A child presses this button on a toy robot's chest to start a tune, sometimes as hard as 50 N, and it must stay in the toy and keep its power sign upright. Its neighbours, measured along its axis from the seat inside the chest shell, are a 9.5 mm hole that ends 3.3 mm in front at its lower edge and 4.1 mm at its upper one, a pocket behind the seat 11.2 mm across with a keyway 4.7 mm wide reaching 6.7 mm up from the axis, and a switch whose knob lies 3.9 mm behind, moves 0.25 mm and needs 1.6 N; yearly need, 200,000.

The button goes in from behind, and a 10.6 mm flange, wider than the hole, keeps it in. Its cap is 9 mm across with 0.25 mm of play all round. The crown stands 0.3 to 1.1 mm out of the sloping chest, so a fingertip can push it through its 0.75 mm stroke.

A stem ends 3.4 mm behind the seat, 0.5 mm short of the knob. That gap keeps moulding tolerances from holding the switch down. The price is that the button is loose over this first half millimetre, since only the switch pushes it back. The stem is 2 mm across at its tip, so 50 N gives 50 / 3.1 ≈ 16 MPa, which ABS bears.

A key 4.3 mm wide on the flange runs in the keyway and keeps the raised sign upright. The cap is hollow, with a 1.2 mm wall and a crown of about 1.5 mm, so most of the visible face doesn't sink. The exception is over the stem: at 2.2 mm across its root it is thicker than the crown, and can draw a shallow dimple into the middle of the sign, whose raised lines make it less noticeable. Blue ABS, injection moulded, needs no paint.

The model, in FreeCAD:

```python
"""Chest button."""

from math import radians, sqrt, tan
import FreeCAD as App
import Part
from FreeCAD import Vector

DRAFT = 1.2  # degrees
SLOPE = tan(radians(DRAFT))
BUTTON_D = 9
BUTTON_WALL = 1.1
BUTTON_TOP, BUTTON_SEAT = 17.8, 13.2  # from the seam of the toy's body forward to the top of the raised sign and to the seat of the flange
BUTTON_FLANGE_D, BUTTON_FLANGE_T, BUTTON_STEM_D = 10.6, 1.2, 2.4
BUTTON_RING_D, BUTTON_SIGN_D = 5.8, 3
BUTTON_GAP = 0.5  # free stroke before the stem meets the switch
BUTTON_KEY_W, BUTTON_KEY_L = 4.3, 6.5  # keeps the sign upright
SWITCH_H = 4.3
BOARD_DEPTH = 5


def radius_arc(start, end, radius):
    """The short arc in the XZ plane that bulges away from the axis."""
    chord = end - start
    sagitta = radius - sqrt(radius ** 2 - (chord.Length / 2) ** 2)
    middle = (start + end) * 0.5 + Vector(chord.z, 0, -chord.x) * (sagitta / chord.Length)
    return Part.Arc(start, middle, end).toShape()


r, flange, high = BUTTON_D / 2, BUTTON_FLANGE_D / 2, BUTTON_TOP - BUTTON_SEAT
ring, stem, tip = BUTTON_RING_D / 2, BUTTON_STEM_D / 2, BOARD_DEPTH + SWITCH_H + BUTTON_GAP - BUTTON_SEAT

points = [Vector(x, 0, z) for x, z in (
    (ring, high - 0.2), (ring - 0.15, high - 0.45), (ring - 0.4, high - 0.45), (ring - 0.55, high - 0.2), (0, high - 0.2), (0, tip), (stem - 0.2, tip), (stem - 0.1, high - 1.6),
    (r - BUTTON_WALL - 0.4, high - 1.7), (r - BUTTON_WALL - 0.1, high - 2), (r - BUTTON_WALL, -BUTTON_FLANGE_T), (flange, -BUTTON_FLANGE_T), (flange - 0.03, 0), (r + 0.05, 0), (r - 0.03, high - 1))]
profile = Part.Wire([*Part.makePolygon(points).Edges, radius_arc(points[-1], points[0], 2.6)])
button = Part.Face(profile).revolve(Vector(0, 0, 0), Vector(0, 0, 1), 360)

# the wedge narrows along y, then is turned to narrow upward
by = SLOPE * BUTTON_FLANGE_T
u, v0, v1 = BUTTON_KEY_W / 2, r + 0.2, BUTTON_KEY_L
key = Part.makeWedge(-u, -BUTTON_FLANGE_T, -v1, -v1 + by, -u + by,
                     u, 0, -v0, -v0 - by, u - by)
key = key.rotated(Vector(0, 0, 0), Vector(1, 0, 0), 90)

# the raised power sign
z = high - 0.3
sign = Part.makeCylinder(BUTTON_SIGN_D / 2, 0.3, Vector(0, 0, z))
sign = sign.cut(Part.makeCylinder(BUTTON_SIGN_D / 2 - 0.45, 0.3, Vector(0, 0, z)))
y = BUTTON_SIGN_D / 3
sign = sign.cut(Part.makeBox(1.3, BUTTON_SIGN_D / 2, 0.3, Vector(-1.3 / 2, y - BUTTON_SIGN_D / 4, z)))

w, reach = 0.5 / 2, 1.9 / 2
a, b = Vector(w, y - reach + w, z), Vector(w, y + reach - w, z)
c, d = Vector(-w, y + reach - w, z), Vector(-w, y - reach + w, z)
slot = Part.Wire([
    Part.LineSegment(a, b).toShape(),
    Part.Arc(b, Vector(0, y + reach, z), c).toShape(),
    Part.LineSegment(c, d).toShape(),
    Part.Arc(d, Vector(0, y - reach, z), a).toShape(),
])
bar = Part.Face(slot).extrude(Vector(0, 0, 0.3))

result = button.multiFuse([key, sign, bar]).removeSplitter()
Part.show(result)
```
